Design the moving half of an end stop inside a robot's elbow joint. It turns with the elbow and meets a polyurethane buffer at each end of travel. Heights are from the reducer's flange face, radii from the joint axis. The flange is 190 mm across, and inside radius 78.5 the reducer's case stands 7 mm above it; three of its M8 bolt positions, 22.5 degrees apart on a 175 circle, are free for this part. The aluminium housing's rim around it spans radii 97 to 117 and is 12 mm high, with a notch right through it, 60 degrees wide plus 0.1 mm a side. Facing it, from height 14, the arm has a track between radii 75 and 108 with its floor at 38. The buffers in it span radii 79.5 to 107.5. The joint's drive can press with 1,960 N m. Yearly need: 400.

The drive's 1,960 N m at a mean radius of 92.5 mm is 21 kN. Friction under three M8 bolts holds only about 3×18×0.15 = 8 kN. So the part is a milled C45 block with two steps.

The lower step is a key, 12 mm high and out to radius 116. It sits between the notch's flanks with 0.1 mm a side and pushes on the housing's rim. Over 16 x 12 mm at radius 105 that is 18.7 kN on 192 mm², or 97 MPa.

That stops the block from turning, but not from sliding outward. Its ends lie 60 degrees apart, so buffer and rim squeeze it out with (21.2 + 18.7) × sin 30° = 20 kN. Bolt friction holds 8 kN of that, and the other 12 kN would bend the bolts in their clearance holes. So the key has an ear at each end: 12 mm high, from radius 81 to 96.9, 10 mm past the end and square at its tip. A relief for the rim's edge takes 3 mm of that length, and nothing of the key's flank. The ears hook behind the rim and stay 6 mm off the next bolt heads. They press at 34° to the squeeze, so the 12 kN becomes 14.5 kN on the two, and 8.4 kN of it falls on the ear at the loaded flank. Over 7 x 12 mm that is 100 MPa, about as much as the key's flank puts on the rim. They stand 0.1 mm off the rim and the bolts have 0.5 mm of play in their holes, so the ears bear before the bolts bend. For that the housing's designer is asked to hold the rim's bore at 194 mm, +0.1/0.

The upper step is the tooth, from radius 79 to 106 and 36 mm high in all. It stands 22 mm deep in the track and stays 2 mm off its floor, 4 mm off the inner wall and 2 mm off the outer.

The three M8 heads lie 3 mm below the top, so they can't touch the track. Corners are rounded to 3 mm, except on the ears.

The model, in CadQuery:

```python
"""J3 stop dog."""

import math
import cadquery as cq

O = (0, 0)


def polar(radius, angle, centre=O):
    return (centre[0] + radius * math.cos(math.radians(angle)), centre[1] + radius * math.sin(math.radians(angle)))


def ring(d, count, start=0.0, centre=O):
    return [polar(d / 2, start + 360 * k / count, centre) for k in range(count)]


CLEARANCE = {3: 3.4, 4: 4.5, 5: 5.5, 6: 6.6, 8: 9, 10: 11, 12: 13.5}
CAP_HEAD = {3: (5.5, 2.5), 4: (7, 3), 5: (8.5, 4), 6: (10, 5), 8: (13, 6), 10: (16, 8), 12: (18, 10)}  # ISO 4762: head, key
DOG_TURN = 236.25
DOG_HALF = 30
DOG_RADII = (79, 106)
DOG_HIGH = 36
DOG_KEY_R = 116
DOG_KEY_HIGH = 12
DOG_EAR = 10  # the ears' reach past the key's ends
DOG_EAR_RADII = (81, 96.9)

CASE_BOLTS = ring(175, 16, 11.25)
CASE_BOLT = 8


def sector(radii, half, reach=0.0):
    """Part of a ring, half degrees each way from +x, with its ends set out by reach."""
    inner, outer = (half + math.degrees(math.asin(reach / radius)) for radius in radii)
    return (
        cq.Workplane("XY")
        .moveTo(*polar(radii[0], -inner))
        .threePointArc(polar(radii[0], 0), polar(radii[0], inner))
        .lineTo(*polar(radii[1], outer))
        .threePointArc(polar(radii[1], 0), polar(radii[1], -outer))
        .close()
    )


def swung(points, angle):
    return [polar(math.hypot(u, v), math.degrees(math.atan2(v, u)) + angle) for u, v in points]


DOG_BOLT_NUMBERS = (9, 10, 11)
DOG_BOLTS = swung([CASE_BOLTS[k] for k in DOG_BOLT_NUMBERS], -DOG_TURN)
EAR_RELIEFS = [polar(DOG_EAR_RADII[1], s * (DOG_HALF + 0.85)) for s in (1, -1)]  # reliefs for the rim's edges

# Both ears in one band; they hook behind the housing's rim.
ears = (
    sector(DOG_EAR_RADII, DOG_HALF, DOG_EAR)
    .extrude(DOG_KEY_HIGH)
    .faces(">Z")
    .workplane(origin=(0, 0, DOG_KEY_HIGH))
    .pushPoints(EAR_RELIEFS)  # ahead of the key, so that its flanks stay whole
    .hole(3)
)

# The key, and the tooth that stands on it.
key = sector((DOG_RADII[0], DOG_KEY_R), DOG_HALF).extrude(DOG_KEY_HIGH).edges("|Z").fillet(3)
tooth = sector(DOG_RADII, DOG_HALF).extrude(DOG_HIGH).edges("|Z").fillet(3)

result = (
    ears.union(key)
    .union(tooth)
    .faces(">Z")
    .workplane(origin=(0, 0, DOG_HIGH))
    .pushPoints(DOG_BOLTS)
    .cboreHole(CLEARANCE[CASE_BOLT], CAP_HEAD[CASE_BOLT][0] + 1, DOG_HIGH - 25)
)
```
